Inside a sealed diode, current must pass from a soldered stack up to a terminal pin: 70 A mean, 110 A rms. The stack holds a brittle die, so your piece may press on it only lightly.

Heights are from the stack's top face, a flat disc 8 mm across. The pin is 2.6 mm in diameter, on the axis, with its tip at 2.8 mm and a 0.3 mm chamfer. It is lowered into place after your piece is soldered to the disc, and is then soldered too. Later it sinks by up to 0.15 mm as the case is closed, and heat moves it by 0.01 mm at each start.

The case round you is at the opposite potential, 1200 V: bore 13.2 mm (12 mm below 0.7 mm), roof at 5.4 mm. Keep 1.5 mm away from it. 200,000 a year.

A straight post would push hard on the die, so I fold a strip of soft copper to an S and let the folds give. The strip is 7 x 0.6 mm, which puts 110/4.2 = 26 A/mm² rms through a short path.

The foot lies within the 8 mm disc. Each fold has a 0.5 mm inside radius, mild enough for soft strip, and lifts the next leaf by 1.6 mm. The top leaf lies from 3.2 to 3.8 mm and has a 2.8 mm hole, so the pin enters with 0.1 mm a side for solder. Its tip passes 0.4 mm through the leaf and stays 0.6 mm above the middle one, more than it will sink.

Both ends are rounded about the axis. The farthest corner is 4.9 mm out, 1.7 mm from the wall, and the top is 1.6 mm below the roof. It is pierced and blanked in one stroke, folded, and nickel plated for soldering.

CAD program (build123d, mm):

```python
"""Inner lead. The foot lies on the stack and the top leaf takes the pin. The folds give, and keep heat growth and pull from the die."""

from build123d import *

LEAD_W, LEAD_T, LEAD_R, LEAD_HOLE = 7, 0.6, 0.5, 2.8
LOWER_FOLD, UPPER_FOLD = 1.5, 2.3  # from the axis to where each fold begins
LEAD_RISE = 2 * LEAD_R + LEAD_T  # from leaf to leaf
ON_FLOOR = (Align.CENTER, Align.CENTER, Align.MIN)

end = LEAD_W / 2
low, mid, top = (LEAD_T / 2 + k * LEAD_RISE for k in range(3))
with BuildPart() as lead:
    with BuildSketch(Plane.XZ):
        with BuildLine():
            foot = Line((-end, low), (LOWER_FOLD, low))
            TangentArc(foot @ 1, (LOWER_FOLD, mid), tangent=foot % 1)
            leaf = Line((LOWER_FOLD, mid), (-UPPER_FOLD, mid))
            TangentArc(leaf @ 1, (-UPPER_FOLD, top), tangent=leaf % 1)
            Line((-UPPER_FOLD, top), (end, top))
            offset(amount=LEAD_T / 2)
        make_face()
    extrude(amount=end, both=True)
    for z, way in ((0, -1), (2 * LEAD_RISE, 1)):  # both ends are round about the axis
        with BuildSketch(Plane.XY.offset(z)):
            with Locations((way * end, 0)):
                Rectangle(LEAD_W, LEAD_W)
            Circle(end, mode=Mode.SUBTRACT)
        extrude(amount=LEAD_T, mode=Mode.SUBTRACT)
    with Locations((0, 0, 2 * LEAD_RISE)):
        Cylinder(LEAD_HOLE / 2, LEAD_T, align=ON_FLOOR, mode=Mode.SUBTRACT)

result = lead.part
```
